- Base of a pneumatic sheet clamp: carries the lever, the cylinder and the lower jaw, and stops the sheet's edge.
- Datum: tail end, underside, centreline.
- Lever: 60 wide, rocks on a 10 mm pin at 305, 43 up.
- Cylinder: hangs below at 50, four M6 at ±24 square, 20 mm rod passing upward. It pushes the lever's tail up with 1,120 N.
- Lower jaw insert: 90 x 40 x 11, centred at 400, two M6 threads at ±28. Its top, the sheet's level, must be 25 up. The sheet's edge stops at 350.
- Bracket below: four M8 threads at ±20, at 105 and 185.
- The clamp moves in a 125 mm gap between fixed slats.
- Oil, slugs, shocks. 180 a year.

The arms are 255 and 95 mm, so the jaw sees 3 kN and the pin 4.1 kN. I mill the body from a C45 block: 180 a year doesn't call for a pattern, and pin hole, stops and jaw seat come out true to each other.

It is a trough 95 mm wide, which leaves 15 mm to each slat, and 420 mm long. The floor is 14 mm thick, so an 11 mm insert brings the sheet to 25 mm. Ahead of the lugs the floor is a cantilever; with the grip right at the tip it sees about 56 MPa.

The slot is 60.4 mm wide, so the lever runs free. The side walls are 17 mm thick, 36 mm high along the body and 55 mm at the lugs. The pin hole is reamed through both lugs at once, and an M5 set screw from above locks the pin. The lugs' front faces, at 350 mm, are the sheet's stops.

All screw heads are sunk into the floor.

The part in build123d (millimetres):

```python
"""Clamp body. Its floor is the lower jaw; the fronts of its lugs stop the sheet."""

from build123d import *

RIGHT = (1, 0, 0)
UP = (0, 0, 1)
DOWN = (0, 0, -1)
BOTH = (-1, 1)
CUT = Mode.SUBTRACT
CLEAR = {3: 3.4, 4: 4.5, 5: 5.5, 6: 6.6, 8: 9, 10: 11, 12: 13.5}
SET_SCREW = 5
BODY_W, BODY_L, BODY_FLOOR, CHEEK_H, LUG_H, LUG_Y = 95, 420, 14, 36, 55, (270, 350)
LEVER_W = 60
PIVOT_Y = 305
PIVOT_Z = 43
PIVOT_LOCK_X = 39
JAW_L = 40
JAW_HOLES = (-28, 28)
JAW_Y = BODY_L - JAW_L / 2
CYLINDER_Y = 50
CYLINDER_HOLES = [(a * 24, b * 24) for a in BOTH for b in BOTH]
BODY_HOLES = [(s * 20, y) for y in (105, 185) for s in BOTH]


def aim(at, way):
    """A place with its z along way."""
    return Plane(at, z_dir=way).location


def block(x0, x1, y0, y1, z0, z1, mode=Mode.ADD):
    with Locations(((x0 + x1) / 2, (y0 + y1) / 2, (z0 + z1) / 2)):
        Box(abs(x1 - x0), abs(y1 - y0), abs(z1 - z0), mode=mode)


def rods(points, way, d, length, mode=Mode.ADD):
    with Locations(*[aim(p, way) for p in points]):
        Cylinder(d / 2, length, align=(Align.CENTER, Align.CENTER, Align.MIN), mode=mode)


def holes(points, way, d, depth):
    rods(points, way, d, depth, CUT)


def level(points, z, x0=0, y0=0):
    return [(x0 + x, y0 + y, z) for x, y in points]


half, slot = BODY_W / 2, LEVER_W / 2 + 0.2
with BuildPart() as body:
    block(-half, half, 0, BODY_L, 0, BODY_FLOOR)
    block(-half, half, 0, LUG_Y[0], 0, CHEEK_H)
    block(-half, half, *LUG_Y, 0, LUG_H)
    block(-slot, slot, 0, BODY_L, BODY_FLOOR, LUG_H, CUT)
    holes([(-half, PIVOT_Y, PIVOT_Z)], RIGHT, 10, BODY_W)
    holes([(PIVOT_LOCK_X, PIVOT_Y, LUG_H)], DOWN, SET_SCREW, LUG_H - PIVOT_Z)
    holes([(0, CYLINDER_Y, 0)], UP, 22, BODY_FLOOR)
    holes(level(BODY_HOLES, 0), UP, CLEAR[8], BODY_FLOOR)
    holes(level(BODY_HOLES, BODY_FLOOR), DOWN, 15, 8.5)
    holes(level(CYLINDER_HOLES, 0, 0, CYLINDER_Y) + [(x, JAW_Y, 0) for x in JAW_HOLES], UP, CLEAR[6], BODY_FLOOR)
    holes(level(CYLINDER_HOLES, BODY_FLOOR, 0, CYLINDER_Y), DOWN, 11, BODY_FLOOR / 2)
    holes([(x, JAW_Y, 0) for x in JAW_HOLES], UP, 11, BODY_FLOOR / 2)

result = body.part
```
